A yoke 53 mm wide and 8 mm thick slides up and down in a refrigerator's crank room together with two round rods, fixed on one line to the middle of its top and bottom, and this part must stop it from turning about them, as the crank's web runs only 1 mm behind it. Measured from the room's end wall along the crank axis, the yoke's near face is at 4 mm, and the end of a 7 mm crank pin comes to 2.5 mm while circling at a radius of 12.5 mm. The wall has a 34 mm bore, 17 mm deep, on the crank axis, through which a fitter watches the crank; the room holds dry helium without oil, the touch is light, and 400 are made a year.

With no oil, the rubbing face should be a plastic that does not gall steel. I turn a ring from cloth phenolic and glue its 33.9 mm spigot, 4 mm long, into the wall's bore.

The flange is 50 mm across and 3.6 mm thick, which leaves 0.4 mm to the yoke. If the yoke swings, one side meets the ring about 24 mm from the rods. The other side, at 26.5 mm, has then moved back only 0.44 mm of the 1 mm it has before the crank web. A smaller ring would allow more swing for the same gap.

The crank pin sweeps a circle 32 mm across and reaches into the ring's thickness. The bore is therefore 36 mm wide from 1.5 mm upwards, clear of the pin by 2 mm at the side and 1 mm at its end. Below that it narrows to 30 mm, which still shows the crank.

The part in build123d (millimetres):

```python
"""Yoke guide. Keeps the yoke from swinging about its rods into the crank web."""

from build123d import *

def steps(z, *lands, ends=(0.5, 0.5)):
    """A turned outline [(diameter, z), ...] from z through lands (diameter, up to); ends: chamfers, negative in a bore."""
    line = []
    for d, to in lands:
        line += [(d, z), (d, to)]
        z = to
    (d0, z0), (d1, z1) = line[0], line[-1]
    if ends[0]:
        line[:1] = [(d0 - 2 * ends[0], z0), (d0, z0 + abs(ends[0]))]
    if ends[1]:
        line[-1:] = [(d1, z1 - abs(ends[1])), (d1 - 2 * ends[1], z1)]
    return line


ROOM_X = -8
WINDOW_D = 34
YOKE_T = 8
GUIDE_T = -ROOM_X - YOKE_T / 2 - 0.4
YOKE_GUIDE = steps(-4, (WINDOW_D - 0.1, 0), (50, GUIDE_T), ends=(0.3, 0.5)), steps(-4, (30, 1.5), (36, GUIDE_T), ends=(0, -0.5))


def turned(outside, inside=()):
    inside = inside or [(0, outside[0][1]), (0, outside[-1][1])]
    with BuildPart() as part:
        with BuildSketch(Plane.XZ):
            Polygon(*[(d / 2, z) for d, z in outside + inside[::-1]], align=None)
        revolve(axis=Axis.Z)
    return part.part


result = turned(*YOKE_GUIDE)
```
